Two of these plates, 100 mm apart, form the flanks of a hollow bracket that holds a tray out from a steel post.

- Datum: the post's axis (x = 0) and the floor. The post is 100 mm in diameter, and the plates are welded to its sides.
- The post's top is cut at 45°, rising outward, and crosses its axis at 712 mm. A 3 mm top sheet lies on that cut and runs on along the plates' upper edges.
- The tray's pad rests on this sheet, at 887 mm, from x = 285 to 585.
- A second sheet closes the underside and is bent to the plates' lower edges.
- Load: 265 N at x = 435, tray included, shared by both plates.
- Nothing limits the shape below.
- Make 1,200 a year; coated after welding.

The neighbours set the upper edge: 45° from 712 mm on the post's axis, then level at 884, which leaves 3 mm for the sheet under the pad. The plate ends at x = 600, just past the pad.

The lower edge follows the bending moment. The plate is 40 mm high behind its rounded nose, 64 at x = 271, where the knee begins, and 210 on the post's axis, which gives a long weld. At x = 271 the load makes 265 × 0.164 = 43.5 N m. The two plates alone, 3 mm thick, see 43,500/4,096 = 11 MPa there, so thicker plate would only add weight.

Both knees are rounded to 60 mm and the nose to 25, so that the closing sheets can be rolled or bent to the edge instead of cut and welded at corners.

S235 is laser cut flat. The same plate serves either side.

The model, in OpenSCAD:

```openscad
// Bracket side, drawn flat: x runs out from the post's axis, y is the height above the floor, z the plate's thickness.

$fn = 192;

post_top = 712;

t = 3;
tip = 502;
top = 884;
reach = 600;
knee = [245, 818];
nose = 846;
r = 60;
nose_r = 25;

// The lower edge from the post to the nose, and the upper one from the nose to the post: corners [x, y, radius].
lower = [[0, tip, 0], [knee.x, knee.y, r], [reach, nose, nose_r], [reach, top, 0]];
upper = [[top - post_top, top, r], [0, post_top, 0]];

function unit(v) = v / norm(v);

// The arc that rounds the corner at here, between the corners before and after it.
function arc(before, here, after, r) =
    let (
        come = unit(here - before),
        go = unit(after - here),
        turn = atan2(cross(come, go), come * go),
        centre = here + unit(go - come) * r / cos(turn / 2),
        start = atan2(come.y, come.x) - 90 * sign(turn),
        steps = ceil($fn * abs(turn) / 360)
    )
    [for (i = [0 : steps])
        let (a = start + turn * i / steps)
        centre + r * [cos(a), sin(a)]];

// A polygon's outline with its corners [x, y, r] rounded.
function filleted(points) =
    let (n = len(points), xy = [for (p = points) [p.x, p.y]])
    [for (k = [0 : n - 1])
        each points[k][2] == 0
            ? [xy[k]]
            : arc(xy[(k + n - 1) % n], xy[k], xy[(k + 1) % n], points[k][2])];

module side() {
    linear_extrude(height = t)
        polygon(filleted(concat(lower, upper)));
}

side();
```
